Inside the turret of an inspection arm, this piece joins the bearing's inner ring to everything that turns above it. Heights count from the inner ring's lower face: the ring has a 100 mm bore, is 16 mm wide and tolerates a shoulder of up to 110 mm; a 4 mm clamp ring holds it from below with six M4 screws at 45 mm radius, first at 30°. A 6 mm drum web lies from 23.9 to 29.9 mm and a column stands on it, both with a 46 mm bore, drawn down by six M6 screws that enter from below at 32 mm radius from 0° and located by a 6 mm dowel at the same radius, at 30°. The joint passes 60 N m of torque and 95 N m of tilt in a dry, sealed space, and two are made a year.

Every face here either seats the bearing or centres the parts above, so the hub is a turned piece, finished in two chuckings and drilled afterwards. Aluminium is enough: 60 N m at 32 mm radius is 1,875 N, or about 310 N for each M6 screw. The 95 N m of tilt weighs more: it pulls the most loaded screw with 95 / (3 × 0.032), or about 990 N, still far below the 6 kN or so to which an M6 is tightened.

The 100 mm seat ends under a 110 mm shoulder. Its lower end stops 0.1 mm short of the bearing's face, so the clamp ring presses on the bearing and not on the hub.

On top, a 45.96 mm pilot stands 12 mm high: 6 mm passes through the drum's web and 6 mm centres the column, so one diameter lines up both.

The M6 heads sink into counterbores 6 mm deep, flush with the underside. The M4 threads sit between them, turned by 30°. The dowel hole is reamed 10 mm deep from above. A 34 mm bore runs through.

The part in build123d (millimetres):

```python
"""Hub. Its lower end is z = 0, which lies 0.1 above the inner ring's lower face."""

import math
from typing import NamedTuple
from build123d import *

plate_t = 12
plate_z = 158
plate_top = plate_z + plate_t
hub_dowel_seat = 10
gear_h = 22
roller_bore = 100
roller_w = 16
roller_shoulders = (110, 129)
nip = 0.1  # each ring of the bearing stands so far out of its seat, so that its clamp ring bears on it
roller_z = plate_top + gear_h - roller_w + nip
hub_z = roller_z + nip
hub_pilot, hub_bolt_r, hub_ring_r, hub_seat = 46, 32, 45, 6
drum_h = 35
drum_t = 6
drum_gap = 1
drum_top = plate_top + drum_gap + drum_h
hub_h = drum_top - drum_t - hub_z
UP = (0, 0, 1)
DOWN = (0, 0, -1)
STANDING = (Align.CENTER, Align.CENTER, Align.MIN)
PITCH = {3: 0.5, 4: 0.7, 5: 0.8, 6: 1, 8: 1.25, 10: 1.5, 12: 1.75}
CLEARANCE = {3: 3.4, 4: 4.5, 5: 5.5, 6: 6.6, 8: 9, 10: 11, 12: 13}
COUNTERBORE = {4: 8, 6: 11}
COUNTERSINK = 2.24  # head of ISO 10642, in screw diameters


class Holes(NamedTuple):
    """Like holes that enter at places and run along way. d is the screw's size, or the hole's if it is drilled or reamed.
    seat is how deep the screw's head is sunk, or the lead-in of a reamed or tapped hole."""

    kind: str  # drilled, reamed, tapped, clearance, countersunk or counterbored
    d: float
    depth: float
    places: list
    way: tuple = DOWN
    blind: bool = False
    seat: float = 0
    pitch: float = 0


def mouth_of(h):
    return (COUNTERSINK * h.d if h.kind == "countersunk" else h.d) + 2 * h.seat


def has_cone(h):
    return h.kind == "countersunk" or h.kind in ("reamed", "tapped") and h.seat > 0


def polar(r, angle, z=0):
    return (r * math.cos(math.radians(angle)), r * math.sin(math.radians(angle)), z)


def bolt_circle(r, count, z=0, first=0):
    return [polar(r, first + 360 * k / count, z) for k in range(count)]


def level(points, z):
    return [(x, y, z) for x, y in points]


def facing(place, way):
    """A location whose z points along way."""
    return Location(Plane(place, z_dir=way))


def cut_holes(*groups):
    """Takes the holes out of the part that is being built."""
    for h in groups:
        with Locations(*[facing(p, h.way) for p in h.places]):
            d = CLEARANCE[h.d] if h.kind in ("clearance", "countersunk", "counterbored") else h.d
            Cylinder(d / 2, h.depth, align=STANDING, mode=Mode.SUBTRACT)
            if h.kind == "tapped" and h.blind:
                pitch = h.pitch or PITCH[h.d]
                Cylinder(round(h.d - pitch + 0.01, 1) / 2, h.depth + 3 * pitch, align=STANDING, mode=Mode.SUBTRACT)
            elif h.kind == "reamed" and h.blind:
                Cylinder((h.d - 0.2) / 2, h.depth + 1, align=STANDING, mode=Mode.SUBTRACT)
            elif h.kind == "counterbored":
                Cylinder(COUNTERBORE[h.d] / 2, h.seat, align=STANDING, mode=Mode.SUBTRACT)
            if has_cone(h):
                Cone(mouth_of(h) / 2, d / 2, (mouth_of(h) - d) / 2, align=STANDING, mode=Mode.SUBTRACT)


def half_section(outside, inside=None):
    """Half of a turned piece. Both sides run upward through (diameter, z, chamfer, radius); the last two may be left off."""
    corners = outside + (inside or [(0, outside[0][1]), (0, outside[-1][1])])[::-1]
    with BuildSketch(Plane.XZ) as section:
        Polygon(*[(c[0] / 2, c[1]) for c in corners], align=None)
        for d, z, *edge in corners:
            if edge:
                corner = section.vertices().sort_by_distance((d / 2, z, 0))[0]
                fillet(corner, edge[1]) if len(edge) > 1 else chamfer(corner, edge[0])
    return section.sketch


hub_section = (
    [(roller_bore, 0, 0.5), (roller_bore, roller_w - nip), (roller_shoulders[0], roller_w - nip, 0.3), (roller_shoulders[0], hub_h, 0.3), (hub_pilot - 0.04, hub_h), (hub_pilot - 0.04, hub_h + 12, 1)],
    [(34, 0, 0.5), (34, hub_h + 12, 0.5)])
hub_dowel = polar(hub_bolt_r, 30)[:2]
hub_holes = [
    Holes("counterbored", 6, hub_h, bolt_circle(hub_bolt_r, 6), UP, seat=hub_seat),
    Holes("tapped", 4, 10, bolt_circle(hub_ring_r, 6, 0, 30), UP, blind=True)]
hub_dowel_hole = Holes("reamed", 6, hub_dowel_seat, level([hub_dowel], hub_h), blind=True)

with BuildPart() as hub:
    revolve(half_section(*hub_section), Axis.Z)
    cut_holes(*hub_holes, hub_dowel_hole)

result = hub.part
```
